A sintered nylon socket frame has to be joined to the lock housing below it without the screws crushing the nylon. Design the piece inside the frame's neck that does this. Datum: the housing's top face, heights up, in mm. The housing has an 18.1 recess, 2.3 deep, on the axis. Four M6 screws with 10 heads, on a 29 circle at 45°, pull down with 10 kN each; their heads seat at height 5. The frame is 54 across outside at the datum and 67 at height 20, and epoxy fills the joint. The lock's funnel screws in on the axis with an M14 x 1 thread and seats its 16 hub at 9.5. A soft inner socket rests inside: flat floor at 13.5, 26 wide, widening to 50 at 28.5. A step brings 1,230 N and 155 N m, the proof load 260 N m, and the frame must not turn. Sweat reaches it. 150 a year.

Nylon creeps, so the clamp should run metal to metal. The screw heads seat on this piece and press it on the housing, while the frame's neck is gripped under a ledge with only a small share of the load.

The body is 44 mm across, which leaves 2.2 mm outside the 10.6 mm counterbores. At height 21.5 it steps out to a 57 mm flange. That ledge, 6.5 mm wide, carries the moment up to where the frame is wider than its neck. Its inner corner has a 2.5 mm radius.

Four scallops, 8 mm deep and 12 mm high, are milled between the screws. The frame reaches into them, so it can't turn even if the epoxy lets go. Their roots are rounded by 3 mm.

7075-T6 bears the proof moment in these thin posts. Left bare, it pits in sweat, and the steps can start cracks from the pits, so the piece is anodised and sealed all over before it is glued in. The coat is 10 µm thick, as a thick, hard one would cost more fatigue strength. It grows about 5 µm out of each face and so takes 20 µm from the thread's pitch diameter; the thread is therefore tapped to 6G, which is 26 µm wider than the usual 6H. Outside, dish and thread are round, so it is turned. A 2 mm register centres it on the housing.

The model, in CadQuery:

```python
"""Socket anchor, of anodised 7075-T6. Cup in the frame's neck, which leads the leg's moment up to where the frame is wide.
The housing's top face, the datum, lies at z = 110.5. The piece is drawn 0.1 above it, as it stands while the epoxy under the ledge cures;
the screws then close this gap, and so grip the neck"""

import math
import cadquery as cq

HOUSING_Z = 78.5
HOUSING_H = 32
HOUSING_TOP = HOUSING_Z + HOUSING_H
SPIGOT_ROOM = 3
SCREW_CIRCLE = 29
SCREW_L = 40
SCREW_HOLE = 6.6
SCREW_SPOTS = [(SCREW_CIRCLE / 2 * math.cos(math.radians(a)), SCREW_CIRCLE / 2 * math.sin(math.radians(a))) for a in (45, 135, 225, 315)]
SCREW_GRIP = 6
SCREW_SEAT_D = 10.6
SCREW_SEAT_Z = HOUSING_Z + SPIGOT_ROOM - SCREW_GRIP + SCREW_L
ANCHOR_D, ANCHOR_FLANGE, ANCHOR_LEDGE, ANCHOR_RIM = 44, 57, 132, 139
LEDGE_ROOT, LEDGE_EDGE, LEDGE_RISE = 2.5, 3, 1
DISH_D, DISH_RIM_D, DISH_Z = 29, 50.5, 124
KEY_D, KEY_CIRCLE, KEY_L, KEY_EDGE, KEY_ROOT = 23, 51, 12, 3.3, 3  # four scallops, into which the frame reaches; it stays clear of their roots
NECK_SQUEEZE = 0.1
ANCHOR_Z = HOUSING_TOP + NECK_SQUEEZE
REGISTER_D = 18
REGISTER_L = 2
GUIDE_THREAD = 14
GUIDE_HUB_ROOM = 16.4
GUIDE_HUB_Z = 120
LEAD_IN = 0.5


def anchor_posts():
    """The body from below: a post round each screw, and scallops between them."""
    return (
        cq.Sketch()
        .circle(ANCHOR_D / 2)
        .parray(KEY_CIRCLE / 2, 0, 360, 4)
        .circle(KEY_D / 2, mode="s")
        .reset()
        .vertices()
        .fillet(KEY_EDGE)
        .reset()
    )


anchor = (
    cq.Workplane("XZ")
    .polyline([
        (0, ANCHOR_Z),
        (ANCHOR_D / 2, ANCHOR_Z),
        (ANCHOR_D / 2, ANCHOR_LEDGE),
        (ANCHOR_FLANGE / 2, ANCHOR_LEDGE + LEDGE_RISE),
        (ANCHOR_FLANGE / 2, ANCHOR_RIM),
        (DISH_RIM_D / 2, ANCHOR_RIM),
        (DISH_D / 2, DISH_Z),
        (0, DISH_Z),
    ])
    .close()
    .revolve(360, (0, 0, 0), (0, 1, 0))
    .edges("%CIRCLE")
    .filter(lambda e: abs(e.Center().z - ANCHOR_LEDGE) < 0.01)
    .fillet(LEDGE_ROOT)
    .edges("%CIRCLE")
    .filter(lambda e: abs(e.Center().z - ANCHOR_LEDGE - LEDGE_RISE) < 0.01)
    .fillet(LEDGE_EDGE)
)

# the scallops end in a round root
posts = cq.Workplane("XY", origin=(0, 0, ANCHOR_Z)).placeSketch(anchor_posts()).extrude(KEY_L)
waste = (
    cq.Workplane("XY", origin=(0, 0, ANCHOR_Z))
    .circle(ANCHOR_FLANGE)
    .extrude(KEY_L)
    .cut(posts)
    .faces(">Z")
    .edges()
    .filter(lambda e: e.Length() < ANCHOR_FLANGE)
    .fillet(KEY_ROOT)
)

register = (
    cq.Workplane("XY", origin=(0, 0, ANCHOR_Z))
    .circle(REGISTER_D / 2)
    .extrude(-REGISTER_L)
    .faces("<Z")
    .edges()
    .chamfer(LEAD_IN)
)

result = (
    anchor.cut(waste)
    .union(register)
    .copyWorkplane(cq.Workplane("XY", origin=(0, 0, ANCHOR_RIM)))
    .pushPoints([(0, 0)])
    .cboreHole(GUIDE_THREAD, GUIDE_HUB_ROOM, ANCHOR_RIM - GUIDE_HUB_Z)
    .pushPoints(SCREW_SPOTS)
    .cboreHole(SCREW_HOLE, SCREW_SEAT_D, ANCHOR_RIM - SCREW_SEAT_Z)
)
```
